- Supports two metal conduits, 23 outside, where they slant down through a breaker bay beside the truck. They lie one above the other at 52° to the horizontal, and are tied down at five places.
- Datum: the right side sheet's inner face. The conduits' middle line is 33.5 from it.
- At the upper end stands a channel whose rear flange reaches from the side sheet to 30 out, the last 6 of it rounded. At the lower end is a post whose front flange reaches 65 out; the conduits pass it through a tall slot, 20.5 to 46.5 from the side sheet. Both faces are upright, and 460 apart horizontally.
- Shutters slide 61 from the side sheet, and the truck passes 72 from it.
- Load: conduits and wires, about 2 kg on this stretch (estimate).
- Dry, indoors.
- 300 a year.

Without support the conduits would hang free for 460 / cos 52° = 747 beside a moving truck. A flat bar under the lower one carries both, and ties can go round bar and conduits together, so it needs no holes.

**Width, 35:** it starts level with the conduits' inner side, 45 from the side sheet, and ends 10 from it. So it lies under the full 23 of conduit and still finds 14 of flat flange above, and 10 beside the slot below, for welds. The shutters clear it by 16.

**Thickness, 3:** 20 N spread over the 460 span gives 20 x 460 / 8 / 52.5 = 22 N/mm².

**Ends:** both are mitred at 52°, so they stand flat against the two upright faces. The mitres are parallel, and one saw setting cuts both.

S235 flat bar comes in this section, so sawing is all the shaping. It is welded in and coated with the frame.

The model, in CadQuery:

```python
"""Conduit stay, drawn lying flat.

x = 0 is its inner edge, 45 from the side sheet, and x runs toward the sheet.
z = 0 is the face under the conduits; y = 0 is the lower end, at the post.
"""

import math
import cadquery as cq

POST_W = 60
MID_Y = 900
FRONT_STIFF_Y = 410
CONDUIT_SLOPE = 52
CONDUIT_STAY = (35, 3)  # the slanting flat bar that they lie on

(wide, thick), slope = CONDUIT_STAY, math.radians(CONDUIT_SLOPE)
long, mitre = (MID_Y - FRONT_STIFF_Y - POST_W / 2) / math.cos(slope), thick * math.tan(slope)

result = (
    cq.Workplane("YZ")
    .polyline([(0, 0), (-long, 0), (mitre - long, -thick), (mitre, -thick)])
    .close()
    .extrude(wide)
)
```
